The tilting cab of our model excavator needs a floor and back that carry the rest of it. 100 a year.

From the tilt hinge, x rearward, z up, middle of the cab at y 0:
- The floor's underside is at z −61.5 and runs forward to x −143, where a 4 mm cross-bar sits beneath it.
- The back's rear face is at x −10 and meets the roof sheet at z 6.
- Steel side walls stand 63.6 mm apart and join along both edges.
- Two 5 mm hinge posts join the back at y ±29, from z −24 up.
- The tilt cylinder's fork joins the back at y 0, z −48. It pushes forward with 339 N if the nose is blocked.
- Two thin lamp cables enter at y 0, z −8, in a grommet for a 6 mm hole.

Seat and consoles stand on the floor.

Floor and back meet at a right angle and share the load from the cylinder. I cut them as one blank of 2 mm mild steel and fold it once, with a 3 mm inside radius. That saves a weld in the corner, and the steel takes the welds of walls, posts, fork and cross-bar.

The floor is 133 mm long, the back 67.5 mm high, and the width fills the 63.6 mm between the walls.

The blocked nose sets the thickness. I count a 40 mm strip of the back between the walls, with 40 × 2² / 6 = 26.7 mm³. If the welded edges hold fully, 339 × 63.6 / 8 gives 101 MPa. If they only support it, the stress is 202 MPa, still below the 235 MPa yield. The fold, 13.5 mm below the fork's centre, helps further.

The back has the 6 mm grommet hole. The floor has six 4 mm holes.

The model, in FreeCAD:

```python
"""Cradle.

From the tilt hinge, X runs rearward and Y up. Z runs across, from the right wall's inner face to the left one's; the middle of the cab is Z 31.8.
"""

import math
import FreeCAD as App
import Part
from FreeCAD import Vector

X = Vector(1, 0, 0)
Y = Vector(0, 1, 0)


def row(count, pitch, middle=0):
    return [middle + (k - (count - 1) / 2) * pitch for k in range(count)]


def about(origin, points):
    """Points of the product's side outline, seen from a piece's own origin."""
    return [(p[0] - origin[0], p[1] - origin[1], *p[2:]) for p in points]


def drill(shape, points, along, d, depth):
    return shape.cut([Part.makeCylinder(d / 2, depth, Vector(*p), along) for p in points])


def make_strip(path, thick, width):
    """A sheet bent along a side outline, from z = 0 across its width."""
    (front, floor), (rear, _), (_, top) = path
    radius = 1.5 * thick
    outer = radius + thick
    cx, cy = rear - outer, floor + outer  # centre of the bend
    diagonal = math.sqrt(0.5)

    a = Vector(front, floor, 0)
    b = Vector(cx, floor, 0)
    c = Vector(rear, cy, 0)
    d = Vector(rear, top, 0)
    e = Vector(rear - thick, top, 0)
    f = Vector(rear - thick, cy, 0)
    g = Vector(cx, floor + thick, 0)
    h = Vector(front, floor + thick, 0)
    outside = Vector(cx + outer * diagonal, cy - outer * diagonal, 0)
    inside = Vector(cx + radius * diagonal, cy - radius * diagonal, 0)

    section = Part.Wire([
        Part.LineSegment(a, b).toShape(),
        Part.Arc(b, outside, c).toShape(),
        Part.LineSegment(c, d).toShape(),
        Part.LineSegment(d, e).toShape(),
        Part.LineSegment(e, f).toShape(),
        Part.Arc(f, inside, g).toShape(),
        Part.LineSegment(g, h).toShape(),
        Part.LineSegment(h, a).toShape(),
    ])
    return Part.Face(section).extrude(Vector(0, 0, width))


DECK_Z, DECK_THICK = 108, 4
DECK_TOP = DECK_Z + DECK_THICK
CAB_REAR = -18
CAB_HINGE = (-8, 174)
CAB_HALF = 33
GROMMET = 6
CAB_FRONT = -151
CAB_SKIN = 1.2
CAB_FLOOR = DECK_TOP + 0.5
CRADLE_THICK = 2
CAB_INSIDE = 2 * (CAB_HALF - CAB_SKIN)
CAB_BACK = (CAB_REAR, 180)
FLOOR_HOLES = [(x, y) for x in row(3, 52, -82) for y in row(2, 44)]
CAB_GROMMET = 166

cradle = make_strip(about(CAB_HINGE, [(CAB_FRONT, CAB_FLOOR), (CAB_REAR, CAB_FLOOR), CAB_BACK]), CRADLE_THICK, CAB_INSIDE)
cradle = drill(cradle, about(CAB_HINGE, [(CAB_REAR, CAB_GROMMET, CAB_INSIDE / 2)]), -X, GROMMET, CRADLE_THICK)
cradle = drill(cradle, about(CAB_HINGE, [(x, CAB_FLOOR, CAB_INSIDE / 2 + y) for x, y in FLOOR_HOLES]), Y, 4, CRADLE_THICK)

result = cradle
Part.show(result)
```
